- Removable cover for one bay of an oven's front. One person takes it off for service, pulling it straight forward.
- Datum: the bay's middle, the floor, and the front face of the frame's posts.
- It hangs on two 6 mm pegs, 344.25 mm either side of the middle and 300 mm up. They stand 18 mm out of the posts.
- Its face lies 35 mm in front of the posts. Bays repeat every 715 mm; a fixed band begins 850 mm up.
- It carries a cam lock with a 19 mm barrel in the middle, 810 mm up, and two lever latches with 19 mm barrels at ±268 mm, 743 mm up. Each latch has an 8 mm steady pin 70 mm below its barrel.
- Operators stand close, so leave room for shoes. Keep 100 mm clear of the floor.
- Indoors, wiped clean; 120 a year.

At 120 a year a press tool wouldn't pay, so the panel is laser-cut and bent from 1.5 mm DC01, then powder coated. It weighs about 0.62 m² x 1.5 mm x 7,850 kg/m³ = 7.3 kg, which one person can lift off.

The bends give the stiffness. The top has a 24 mm flange. The sides go back 35 mm to the posts and end in 24 mm lips, which rest on the posts and hold the peg holes.

Those holes are 6.4 mm high for 6 mm pegs and sit 0.2 mm low. Their upper edges therefore rest on the pegs with the panel at its proper height. If both were round, their 688.5 mm spacing could be off by only 0.4 mm, while sheet with four bends between the holes is commonly held to ±0.8 mm: the panel might not go onto its pegs. The right one is therefore a level slot, 9.4 mm long, with which the spacing may be off by 1.9 mm. The left one is round and places the panel sideways.

At 712 mm wide it leaves 3 mm to the next panel, and its top edge stays 2 mm under the band. Below 225 mm the face slopes back by 32 mm, for shoes, and ends 110 mm above the floor.

The barrels get 19.2 mm holes and the steady pins 8.2 mm.

The model, in OpenSCAD:

```openscad
// Front panel.

$fn = 96;

HALF = 1430;
FRONT = -450;
HEM = 110;  // the skirt's lower edge
CREASE = 225;  // the skirt's upper edge
BAY = HALF / 2;
SHEET = 1.5;  // the panel's thickness
LIP = 24;  // width of the top flange and of the side lips
TUBE = 50;
FRAME_END = HALF - SHEET;
FRAME_FRONT = -415;
POST_X = FRAME_END - TUBE / 2;
PANEL_WIDTH = BAY - 3;
PANEL_TOP = 848;
PANEL_TUCK = 32;
LATCH_X = 268;
LATCH_Z = 743;
LATCH_PIN = 70;
PANEL_LOCK_Z = 810;
LOCK_BARREL = 19;
PEG = [6, 24];
PEG_Z = 300;
PEG_X = (BAY - HALF + POST_X) / 2;
PEG_FLOAT = 1.5;  // the right peg stands in a slot, with so much more room each way
SIDES = [-1, 1];
bend = 2 * SHEET;  // outside radius of the folds
eps = 0.01;

// Unit normal to the left of the way from a to b.
function left(a, b) = [a.y - b.y, b.x - a.x] / norm(b - a);

// Points around the bend at b, by to the left of the path.
function corner(a, b, c, by) =
    let (
        m = left(a, b),
        n = left(b, c),
        centre = b + (m + n) * bend / (1 + m * n),
        start = atan2(m.y, m.x),
        turn = acos(m * n),
        steps = ceil(turn * $fn / 360)
    )
    [for (i = [0:steps])
        let (angle = start + turn * i / steps)
        centre - (bend - by) * [cos(angle), sin(angle)]];

// One face of the sheet, by to the left of the path.
function skin(path, by) =
    let (last = len(path) - 1)
    concat(
        [path[0] + by * left(path[0], path[1])],
        [for (k = [1:last - 1])
            each corner(path[k - 1], path[k], path[k + 1], by)],
        [path[last] + by * left(path[last - 1], path[last])]
    );

// Profile of a sheet bent to the left along path, its metal to the left of it;
// the inside radius is one thickness.
module fold(path) {
    near = skin(path, 0);
    far = skin(path, SHEET);
    polygon(concat(near, [for (i = [len(far) - 1:-1:0]) far[i]]));
}

// Hole through a sheet that faces the front.
module bore(d, place) {
    translate(place)
        rotate([90, 0, 0])
            cylinder(d = d, h = 2 * bend, center = true);
}

// A lift-off panel, its face on y = 0: top flange, tucked-in skirt, side flanges
// with lips for the pegs, and the lock's hole.
module skirted(width, top, depth, tuck, peg_x, lock_z) {
    half = width / 2;
    difference() {
        union() {
            rotate([90, 0, 90])
                linear_extrude(width - 2 * bend, center = true)
                    fold([[LIP, top], [0, top], [0, CREASE], [tuck, HEM]]);

            translate([0, 0, CREASE + 1])
                linear_extrude(top - bend - CREASE - 1)
                    fold([
                        [LIP - half, depth], [-half, depth], [-half, 0],
                        [half, 0], [half, depth], [half - LIP, depth]
                    ]);

            for (s = SIDES)
                translate([s * (half - SHEET / 2), 0, 0])
                    rotate([90, 0, 90])
                        linear_extrude(SHEET, center = true)
                            polygon([
                                [bend, CREASE + 1 + eps],
                                [bend, CREASE - 8],
                                [min(tuck, depth - bend - 2), HEM + 2],
                                [depth - bend, HEM + 2],
                                [depth - bend, CREASE + 1 + eps]
                            ]);
        }
        bore(PEG[0] + 0.4, [-peg_x, depth, PEG_Z - 0.2]);
        hull()  // level slot: four bends lie between the two pegs
            for (s = SIDES)
                bore(PEG[0] + 0.4, [peg_x + s * PEG_FLOAT, depth, PEG_Z - 0.2]);
        bore(LOCK_BARREL + 0.2, [0, 0, lock_z]);
    }
}

difference() {
    skirted(PANEL_WIDTH, PANEL_TOP, FRAME_FRONT - FRONT, PANEL_TUCK, PEG_X, PANEL_LOCK_Z);
    for (s = SIDES) {
        bore(LOCK_BARREL + 0.2, [s * LATCH_X, 0, LATCH_Z]);
        bore(8.2, [s * LATCH_X, 0, LATCH_Z - LATCH_PIN]);
    }
}
```
